Our gas stick feeds argon, helium, nitrogen or oxygen to a chip-making tool. We need the piece where its purge branch leaves the main line. The datum is the crossing of the two axes.

- Line: the neighbours end square 15.9 mm to either side, 12.7 mm outside with a 10.2 mm bore.
- Branch: a tube of 6.35 mm with a 4.6 mm bore ends 13.5 mm straight above.
- Outlet side: a loose nut with a 15.5 mm bore must slide 8.3 mm past the joint, towards the datum.
- Mounting surface: 16 mm below the line.

Our orbital welding head needs 6.35 mm of round tube beside a joint. The gas can reach 17.2 bar, at −26 to 74 °C. It may meet no rubber, grease or screw thread, and no metal rougher than Ra 0.4 µm. We need 1,000 a year.

Three square tube ends must meet with no thread or rubber in the gas, so all three joints are butt welds. A branch set straight on the line tube would need a saddle-shaped weld, which an orbital head cannot follow. The tee is therefore one piece of 316L, turned and milled from bar, drilled, honed in both bores to Ra 0.4 µm and then electropolished. Electropolishing only about halves the roughness, so it would leave a drilled bore of Ra 1.6 µm at about 0.8 µm.

Each stub repeats the diameter and bore of its neighbour, so the welds join equal walls. A 14.3 mm cube links the stubs and leaves 2.05 mm of metal round the line's bore.

The branch stub is 13.5 − 7.15 = 6.35 mm long, just what the welding head needs. The line stubs are 8.75 mm long, so the nut slides back its 8.3 mm and stays 0.45 mm clear of the cube.

The line stubs' 1.25 mm wall is ample: 1.72 × 10.2 / (2 × 1.25) = 7 MPa at 17.2 bar.

The model, in CadQuery:

```python
"""Tee. The run lies along z, the branch along x."""

import cadquery as cq

TUBE_D, TUBE_BORE, BRANCH_D, BRANCH_BORE = 12.7, 10.2, 6.35, 4.6
TEE = 14.3
TEE_RUN = 15.9
TEE_RISE = 13.5

run = cq.Workplane("XY").circle(TUBE_D / 2).extrude(TEE_RUN, both=True)
branch = cq.Workplane("YZ").circle(BRANCH_D / 2).extrude(TEE_RISE)
run_bore = cq.Workplane("XY").circle(TUBE_BORE / 2).extrude(TEE_RUN, both=True)
branch_bore = cq.Workplane("YZ").circle(BRANCH_BORE / 2).extrude(TEE_RISE)

result = (
    cq.Workplane("XY")
    .box(TEE, TEE, TEE)
    .union(run)
    .union(branch)
    .cut(branch_bore)
    .cut(run_bore)
)
```
